We need the lower body of a small flashing light for a buoy, three a year.

It stands on a plastic post, whose top face is the datum. The post has an M18 × 1.5 thread, 32 mm deep, and is open below for a 4 mm lead. Above, an amber tube 25 mm outside and 19 mm inside must be centred on your part, its lower edge 10 to 15 mm above the datum.

A 1 W LED on a round metal board, 10 mm across, sits on the axis with its underside 10 mm above the tube's lower edge. It gives off its heat downward. Two 1 mm wires come up from below to pads on top of the board, 3.5 mm either side of the axis. A magnetic switch, 4 mm across and 19 mm long, must be sealed in within 25 mm below the datum.

The outside meets salt spray.

The LED needs a metal path for its heat, and the switch a non-magnetic wall, so the base is aluminium. It is turned in one piece and painted black outside.

A solid 10 mm pedestal carries the LED's board at 22 mm, 10 mm above the tube's seat at 12 mm. An 18.9 mm spigot, 4 mm high, centres the tube. The body is 25 mm across, flush with the tube.

Below, the M18 × 1.5 stud is 28 mm long. A 12 mm bore, 24 mm deep, takes the switch, the lead's end and the potting.

Two 2.5 mm holes for the wires start beside the pedestal at 7 mm radius and lean inward by 8 degrees into the bore. Drilled straight, they would reach 8.25 mm radius and break through the thread's relief groove, whose root is at 7.85 mm.

The part in CadQuery (millimetres):

```python
"""Flasher base."""

from math import radians, tan
import cadquery as cq

LEAD = 0.5  # lead-in chamfer of spigots and seats
BOND = 0.1
DRILL_POINT = 118
RELIEF_W = 3.15
RELIEF_DEPTH = 1.15
STUD_D = 18
STUD_L = 28
LAMP_D = 25
LAMP_BASE_H = 12
LENS_BORE, LENS_SEAT = 19, 4
LED_D = 10
LED_Z = 22
LAMP_HOLE, LAMP_HOLE_R, LAMP_HOLE_TILT, LAMP_HOLE_L = 2.5, 7, 8, 21
POT_D = 12
POT_L = 24


def half_section(*points):
    """The (radius, z) outline of a turned piece."""
    return cq.Workplane("XZ").polyline(points).close()


def drilled(d, depth):
    """A blind hole from z = 0 downward with the drill's point."""
    tip = -depth - d / 2 / tan(radians(DRILL_POINT / 2))
    return half_section((0, LEAD), (d / 2, LEAD), (d / 2, -depth), (0, tip)).revolve(360, (0, 0, 0), (0, 1, 0))


def stud(d, length):
    """The outline of a fine-threaded stud under z = 0, from its tip to the shoulder."""
    root = d / 2 - RELIEF_DEPTH
    return [(root, -length), (d / 2, RELIEF_DEPTH - length), (d / 2, -RELIEF_W), (root, -RELIEF_W), (root, 0)]


r, spigot, top = LAMP_D / 2, (LENS_BORE - BOND) / 2, LAMP_BASE_H + LENS_SEAT
base = half_section(
    (POT_D / 2, -STUD_L), *stud(STUD_D, STUD_L), (r - LEAD, 0), (r, LEAD), (r, LAMP_BASE_H),
    (spigot, LAMP_BASE_H), (spigot, top - LEAD), (spigot - LEAD, top), (LED_D / 2, top), (LED_D / 2, LED_Z),
    (0, LED_Z), (0, POT_L - STUD_L), (POT_D / 2, POT_L - STUD_L),
).revolve(360, (0, 0, 0), (0, 1, 0))

lamp_hole = (
    drilled(LAMP_HOLE, LAMP_HOLE_L)
    .rotate((0, 0, 0), (0, 1, 0), LAMP_HOLE_TILT)
    .translate((LAMP_HOLE_R, 0, top))
)
for turn in (90, 270):
    base = base.cut(lamp_hole.rotate((0, 0, 0), (0, 0, 1), turn))

result = base
```
